- A port's key turns this piece 90° clockwise to draw in two opposed door latches, and back to throw them.
- Datum: its axis, with depths from the door's face.
- Key: head 13 x 4 mm, entering through a cover whose back is 3 deep, with its length along the latches' line when they are thrown. It gives at most 1.7 N m.
- Bearing: a post 25 across at its foot, rising from a floor at 20 to 13.3 with a taper of 0.6° a side. Two stops 2.9 wide and 2.4 high stand on opposite sides of it, square to the latches' line, out to radius 16.5.
- Latches: 5 mm pins at radius 32 when thrown, between depths 9.5 and 12.5. Each must move 9 inward against 30 N. A push on a thrown latch must not turn this piece.
- A spring nose of 0.8 mm radius presses inward between depths 13.3 and 19.6, midway between the directions of a latch and a stop, and must hold both end positions. Free, it reaches radius 14.5.
- Runs dry; no metal. 40,000 a year.

Driving two pins both ways from one turn asks for a disc with two slots. It is 3 mm thick and 38 mm in radius, which leaves over 3 mm of rim outside them.

Each slot starts and ends with 10° at constant radius. On the first 10° a push on the latch points at the axis and has no lever. The last 10° are for the key's slack: the 4 mm key turns 5 to 6° in the socket before it bites, so its 90° turns this piece only 84 to 85°. A slot with 25° at constant radius and then an arc to the end of the turn would still be drawing at 12.8 mm per radian there, and leave the latches 0.087 x 12.8 = 1.1 mm short; the spring's nose, with about 5 N at radius 16, couldn't finish the turn against them. On the way back the first 10° take up the same slack.

Between the two, an arc brings the pin in by 9.3 mm over 70°, of which its play in the slot takes 0.15. At its steepest it moves 8.2 mm per radian, so two latches at 30 N need 2 x 30 x 8.2 = 0.49 N m before friction. Dry PEEK rubs at 0.3 to 0.4, and with that the need is greatest near radius 28.8, where the slot leans 15.7°. At 0.3 it is 2 x 30 x 28.8 x tan(15.7° + 16.7°) = 1.10 N m, and at 0.4 it is 1.33, which leaves 0.37 under the key's 1.7. The latches rub in their guides too, which may take all of that. The torque must be measured on the first mouldings, with both latches loaded. Slots are 5.3 mm wide for the 5 mm pins.

Behind the disc a ring turns on the post with 0.17 mm of radial play. It carries vee notches 2.2 mm deep for the spring's nose, and is low between them so the nose runs free. Recesses in its rear edge meet the stops after 90°.

PEEK runs dry and wears slowly. The hub, with its 5.3 x 14 mm key socket, is cored to keep the moulding even.

The model, in FreeCAD:

```python
"""Cam. Two slots: each a dwell, on which a pushed tip can't turn the cam, an arc that draws the follower in by the stroke,
and a dwell for the key's slack."""

import math

import FreeCAD as App
import Part
from FreeCAD import Vector

KEY_SLOT = (5.3, 14)
KEY_TURN = 90
SHEET = 3
PLAY = 0.3
DISC_AT = 9.8
FLOOR_AT = 20
CAM_R, HUB_R = 38, 10
POST_R, RING_R, STOP_W, STOP_H = 12.5, 17.5, 3, 2.4  # the cam's bearing and stops
THROW_R, STROKE, DWELL, FOLLOWER_D = 32, 9, 10, 5
LEAF_WAY = 225
DETENT = 2.2
PRELOAD = 1
DRAFT = 1
FINE_DRAFT = 0.6

ORIGIN, UP = Vector(0, 0, 0), Vector(0, 0, 1)


def deep(depth):
    """A point behind the door's face, for the door's pieces."""
    return Vector(0, 0, -depth)


def polar(radius, angle):
    """A point at an angle in degrees about the axis."""
    return Vector(radius * math.cos(math.radians(angle)), radius * math.sin(math.radians(angle)), 0)


def inset(height, taper):
    """How far a tapered wall leans in over a height."""
    return abs(height) * math.tan(math.radians(taper))


def rectangle(width, length):
    """The corners of a centred rectangle."""
    x, y = width / 2, length / 2
    return [(-x, -y), (x, -y), (x, y), (-x, y)]


def tapered(points, depth, height, taper):
    """A polygon extruded along z from a depth, narrowing by the taper."""
    profile = Part.makePolygon([deep(depth) + Vector(x, y, 0) for x, y in points + points[:1]])
    end = profile.makeOffset2D(-inset(height, taper), 2)
    end.translate(Vector(0, 0, height))
    return Part.makeLoft([profile, end], True, True)


rear = DISC_AT + SHEET

# track: a dwell at each end, longer than the key's slack, and an arc between them
drawn_r = THROW_R - STROKE - 0.3
corners = [(THROW_R, 89), (THROW_R, 90 + DWELL), (drawn_r, 90 + KEY_TURN - DWELL), (drawn_r, 90 + KEY_TURN + 1)]
track = Part.Wire([
    Part.Arc(polar(r0, a0), polar((r0 + r1) / 2, (a0 + a1) / 2), polar(r1, a1)).toShape()
    for (r0, a0), (r1, a1) in zip(corners, corners[1:])
])

slot = Part.Face(track.makeOffset2D(FOLLOWER_D / 2 + 0.15))
slot.translate(deep(rear))
slot = slot.extrude(Vector(0, 0, SHEET))
disc = Part.makeCylinder(CAM_R, SHEET, deep(rear))
for angle in (0, 180):
    disc = disc.cut(slot.rotated(ORIGIN, UP, angle))

hub_h = DISC_AT - SHEET - PLAY
hub = Part.makeCone(HUB_R, HUB_R - inset(hub_h, 2), hub_h, deep(DISC_AT))

# bearing ring with the detent's notches
ring_h = FLOOR_AT - 0.1 - rear
lean = inset(ring_h, FINE_DRAFT)
ring_r = RING_R - DETENT - PRELOAD  # clears the spring's nose between the ends
ring = Part.makeCone(ring_r, ring_r - lean, ring_h, deep(rear), Vector(0, 0, -1))
ear = tapered(
    [(RING_R, DETENT + 0.5), (RING_R - 5.2, 7), (RING_R - 5.2, -7), (RING_R, -DETENT - 0.5)],
    rear, -ring_h, FINE_DRAFT,
)
notch_x = RING_R - DETENT + 4
notch = tapered(
    [(notch_x + 4, 0), (notch_x, 4), (notch_x - 4, 0), (notch_x, -4)],
    rear, -ring_h, -FINE_DRAFT,
)
ear = ear.cut(notch)
ring = ring.multiFuse([ear.rotated(ORIGIN, UP, angle) for angle in (0, 90, 180, 270)])
post = Part.makeCone(POST_R + 0.1, POST_R + 0.1 + lean, ring_h, deep(rear), Vector(0, 0, -1))
ring = ring.cut(post).removeSplitter()
ring.rotate(ORIGIN, UP, LEAF_WAY)

cam = disc.multiFuse([hub, ring]).removeSplitter()

# room for the stops
room = Part.makeBox(CAM_R, CAM_R, STOP_H + 0.4, deep(FLOOR_AT) + Vector(-STOP_W / 2, -STOP_W / 2, 0))
for angle in (0, 180):
    cam = cam.cut(room.rotated(ORIGIN, UP, angle))

# socket for the SEMI E62 key
cam = cam.cut(tapered(rectangle(*KEY_SLOT), SHEET + PLAY, SHEET - rear, FINE_DRAFT))
# its lead-in
cam = cam.cut(tapered(rectangle(KEY_SLOT[0] + 1.2, KEY_SLOT[1] + 1.2), SHEET + PLAY, -1.5, 30))

# cores beside it
core_h = rear - SHEET - 2.5
lean = inset(core_h, DRAFT)
cores = Part.makeCone(HUB_R - 2, HUB_R - 2 - lean, core_h, deep(rear))
cores.rotate(ORIGIN, UP, 90)  # puts the cone's seam in the web
web_x = (KEY_SLOT[0] + 4) / 2
web = Part.Face(Part.makePolygon([
    Vector(-web_x, -HUB_R, -rear),
    Vector(web_x, -HUB_R, -rear),
    Vector(web_x + lean, -HUB_R, -rear + core_h),
    Vector(-web_x - lean, -HUB_R, -rear + core_h),
    Vector(-web_x, -HUB_R, -rear),
])).extrude(Vector(0, 2 * HUB_R, 0))
cam = cam.cut(cores.cut(web))

result = cam.removeSplitter()
Part.show(result)
```
